A crossed roller bearing carries a robot's whole leg and has to be held down in its housing from the front. It measures 30 × 55 × 10 mm, and the gap between its rings is at 42.5 mm diameter. Count depth from the output hub's front face: the bearing's front is at 4.5 mm. The housing's nose is 63 mm outside and may be opened to 58 mm in front of the bearing.

The hub turns inside your part. Its rim is 36.7 mm across and has a groove with a 35.3 mm root at 1.45 mm depth, for a greased O-ring of 1 mm cord that wants 0.15 mm of squeeze. A link covers the hub's face and turns with it, so nothing may stand out past depth 0.

Tilting reaches 60 N m, which is 1.2 kN on one side at about 50 mm. The bearing must be replaceable. 80 a year.

A thread round the whole edge holds the bearing evenly and can be undone, and there is no room for screws beside a 55 mm bearing in a 63 mm nose. I turn a ring of 7075-T6 with an M58 × 0.75 thread. The fine pitch gives about four full turns in only 4 mm of height. Screwed in dry, the ring could work loose as the leg tilts it to and fro, and 0.5 mm further out, after two thirds of a turn, it would rub on the link. So its thread is set with low-strength thread locker, which a spanner can still undo. The locker goes on the ring's thread, not into the housing's, where the ring would push it toward the bearing's rollers.

The underside is relieved by 0.5 mm inside 45 mm diameter. The ring so presses on the outer race alone and can't rub on the inner one.

The bore also closes the seal. The groove's root plus twice 0.85 mm of squeezed cord gives 37 mm.

The front face lies 0.5 mm below the hub's, clear of the turning link. For the same reason the spanner grips in holes: four of 3.2 mm on a 48 mm circle, 2.5 mm deep, which leaves 1.5 mm of metal under them.

The part in FreeCAD (millimetres):

```python
"""Yaw bearing nut."""

import math
import FreeCAD as App
import Part
from FreeCAD import Vector

HUB = 30  # output bearing's bore
RACE = 55  # its outside
RACE_START = 4.5
LIP = HUB + 7  # bore that the seal runs in
NOSE_START = 0.5
NUT_THREAD = 58
SPANNER_PCD = 48
SPANNER_HOLE = 3.2


def section_of(corners):
    """A turned section from (diameter, z) corners; a third number chamfers that corner."""
    points = [Vector(c[0] / 2, 0, c[1]) for c in corners]
    out = []
    for corner, before, point, after in zip(corners, points[-1:] + points, points, points[1:] + points[:1]):
        out += [point + (p - point).normalize() * corner[2] for p in (before, after)] if len(corner) > 2 else [point]
    return out


def turned(*corners):
    points = section_of(corners)
    face = Part.Face(Part.makePolygon(points + points[:1]))
    return face.revolve(Vector(0, 0, 0), Vector(0, 0, 1), 360)


def circle(pcd, z=0, angles=range(30, 360, 60)):
    return [Vector(pcd / 2 * math.cos(math.radians(a)), pcd / 2 * math.sin(math.radians(a)), z) for a in angles]


def drill(shape, places, d, start, end):
    holes = [Part.makeCylinder(d / 2, abs(end - start), p + Vector(0, 0, min(start, end))) for p in places]
    return shape.cut(holes)


# The thread is set with low-strength thread locker, put on the nut so that none is pushed into the bearing
YAW_NUT_SECTION = [
    (LIP, -NOSE_START, 0.3),
    (NUT_THREAD, -NOSE_START, 0.5),
    (NUT_THREAD, -RACE_START, 0.5),
    (RACE - 10, -RACE_START),
    (RACE - 10, 0.5 - RACE_START),
    (LIP, 0.5 - RACE_START),
]

nut = turned(*YAW_NUT_SECTION)
nut = drill(nut, circle(SPANNER_PCD, -NOSE_START, (0, 90, 180, 270)), SPANNER_HOLE, 0, -2.5)

result = nut
Part.show(result)
```
